Design the clear front of an outdoor LED lamp. Datum: the plane where it meets the lamp's back, with x from the inner end.

- Back's outline: 83.5 mm wide at x = 0, 66.5 mm at x = 119, a 4.5 mm point beyond, corners of 3.5 mm.
- Gasket: in a channel 2.2 mm wide, centred 2.2 mm inside the edge; its crest is 0.5 mm below the datum and needs 0.6 mm of squeeze.
- Four 2.2 mm tapping screws come from behind at (13, ±33.2) and (110.5, ±24.5) and end 4 mm above the datum. Round each, a seal 1.3 mm thick lies on a seat 2.5 mm below the datum and should be pressed to 1 mm.
- Reflector: rises 19 mm at x = 6, falling to about 6.5 mm at x = 102. Above its flange it is at most 60.5 mm wide at the foot and 54 mm at the front. Its flange, with cut-outs 6 mm wide round the screws, lies level with the datum and must be held down.
- Sunlight, rain, knocks.
- Two per light, so 200,000 a year.

Knocks and tapping screws rule out acrylic, which cracks more easily, so the lens is clear polycarbonate, moulded in a polished tool. The grade must be UV-stabilised, as plain polycarbonate yellows and turns brittle in sunlight.

It is a faceted hood with a front 2 mm thick. The front stands about 32 mm high at the inner end and falls by 13°, so it passes the outer end of the reflector with roughly 0.6 mm to spare. The sides lean in well beyond normal draft, which lets the polished faces leave the tool without scuffing. The rim below them, 1.3 mm high, and the tongue would drag on the tool if they stood upright, so both have 1° of draft, about 0.02 mm a side: the rim narrows toward the front, the tongue toward its tip.

A tongue 1.2 mm wide, and 1.16 mm at its tip, reaches 1.1 mm below the datum and gives the gasket its 0.6 mm squeeze. Four bosses, 5.6 mm across, reach 1.5 mm below it and press the screw seals to 1 mm. Their blind pilots are 1.94 mm wide. The screws enter them by 5.5 mm and, behind their points, bite over about 4 mm. A short rib beside each boss ends at the datum and holds the reflector's flange down.

CAD program (FreeCAD, mm):

```python
"""Lens. The brief's datum is the plane z = BACK_H, 6 mm above the program's origin."""

from math import radians, sin, sqrt, tan

import FreeCAD as App
import Part
from FreeCAD import Vector

WALL, DRAFT, RIB = 2.0, 1.0, 1.1
HEAD_PLAN = (83.5, 66.5, 119, 4.5)  # inner width, outer width, length, point
BACK_H = 6
TONGUE = (1.6, 2.8)
TONGUE_H = 1.1
LENS_PLAN, LENS_FRONT, LENS_SLOPE, LENS_RIM = (54.5, 55, 110.5, 4), (4.4, 0, 37.8), 13, 1.3
LENS_SCREWS = [(x, side * y) for x, y in ((13, 33.2), (110.5, 24.5)) for side in (1, -1)]
LENS_BOSS = 2.8
FLANGE_T = 1.5


def rise(run, angle=DRAFT):
    return run * tan(radians(angle))


def at(x, y, z):
    return App.Placement(Vector(x, y, z), App.Rotation())


LENS_FACE = App.Placement(Vector(*LENS_FRONT), App.Rotation(Vector(0, 1, 0), LENS_SLOPE))


def post(radius, start, end, draft=DRAFT):
    """A round post along z that narrows from start to end."""
    height = abs(end - start)
    return Part.makeCone(
        radius, radius - rise(height, draft), height, Vector(0, 0, start), Vector(0, 0, end - start)
    )


def head_plan(plan=HEAD_PLAN, inset=0.0, radius=3.5):
    """The outline of a head, from its wide inner end at x = 0 to its blunt point."""
    inner, outer, length, point = plan
    points = [
        Vector(0, inner / 2, 0),
        Vector(0, -inner / 2, 0),
        Vector(length, -outer / 2, 0),
        Vector(length + point, 0, 0),
        Vector(length, outer / 2, 0),
    ]
    radius = max(radius - inset, 0.6)
    arcs = []
    for i, point in enumerate(points):
        back = (points[i - 1] - point).normalize()
        ahead = (points[(i + 1) % len(points)] - point).normalize()
        inward = (back + ahead).normalize()
        half = back.getAngle(ahead) / 2
        corner = point + inward * (inset / sin(half))
        reach = radius / tan(half)
        middle = corner + inward * (radius / sin(half) - radius)
        arcs.append((corner + back * reach, middle, corner + ahead * reach))
    edges = []
    for arc, following in zip(arcs, arcs[1:] + arcs[:1]):
        edges.append(Part.Arc(*arc).toShape())
        edges.append(Part.makeLine(arc[2], following[0]))
    return Part.Wire(edges)


def wedge(*sections):
    """A body through outlines, each given with its place."""
    outlines = []
    for place, outline in sections:
        outline.Placement = place
        outlines.append(outline)
    return Part.makeLoft(outlines, True, True)


def lens_body(inset=0.0, start=BACK_H):
    rim = [
        # the rim narrows by its draft toward the front
        (at(0, 0, z), head_plan(inset=inset * TONGUE[1] / WALL + rise(z - BACK_H)))
        for z in (start, BACK_H + LENS_RIM)
    ]
    return wedge(*rim, (LENS_FACE.multiply(at(0, 0, -inset)), head_plan(LENS_PLAN, 0.75 * inset)))


def boss_plan(way, grow=0.0):
    """A round boss with a short rib towards way along x."""
    radius, half, end = LENS_BOSS + grow, RIB / 2 + grow, LENS_BOSS + 2 + grow
    neck = sqrt(radius**2 - half**2)
    points = [
        Vector(way * neck, -half, 0),
        Vector(way * end, -half, 0),
        Vector(way * end, half, 0),
        Vector(way * neck, half, 0),
    ]
    arc = Part.Arc(points[-1], Vector(-way * radius, 0, 0), points[0]).toShape()
    return Part.Wire([arc] + [Part.makeLine(a, b) for a, b in zip(points, points[1:])])


lens = lens_body()
front = max(lens.Faces, key=lambda face: face.CenterOfMass.z)
lens = lens.makeFillet(1.5, front.Edges)
# the tongue narrows by its draft toward its tip; the hollow runs on through it
tip = BACK_H - TONGUE_H
tongue = wedge(
    (at(0, 0, tip), head_plan(inset=TONGUE[0] + rise(TONGUE_H))),
    (at(0, 0, BACK_H), head_plan(inset=TONGUE[0])),
)
lens = lens.fuse(tongue).cut(lens_body(WALL, tip))

for (x, y), way in zip(LENS_SCREWS, (-1, -1, 1, 1)):
    # holds the reflector down
    boss = wedge(
        (at(x, y, BACK_H), boss_plan(way)),
        (at(x, y, BACK_H + 24), boss_plan(way, rise(24, 0.6))),
    )
    lens = lens.fuse(boss.common(lens_body(WALL / 2)))

for x, y in LENS_SCREWS:
    lens = lens.fuse(post(LENS_BOSS, BACK_H, BACK_H - FLANGE_T).translated(Vector(x, y, 0)))

for (x, y), depth in zip(LENS_SCREWS, (18, 18, 11, 11)):
    lens = lens.cut(post(0.97, BACK_H - FLANGE_T, depth, 0.6).translated(Vector(x, y, 0)))

result = lens.removeSplitter()
Part.show(result)
```
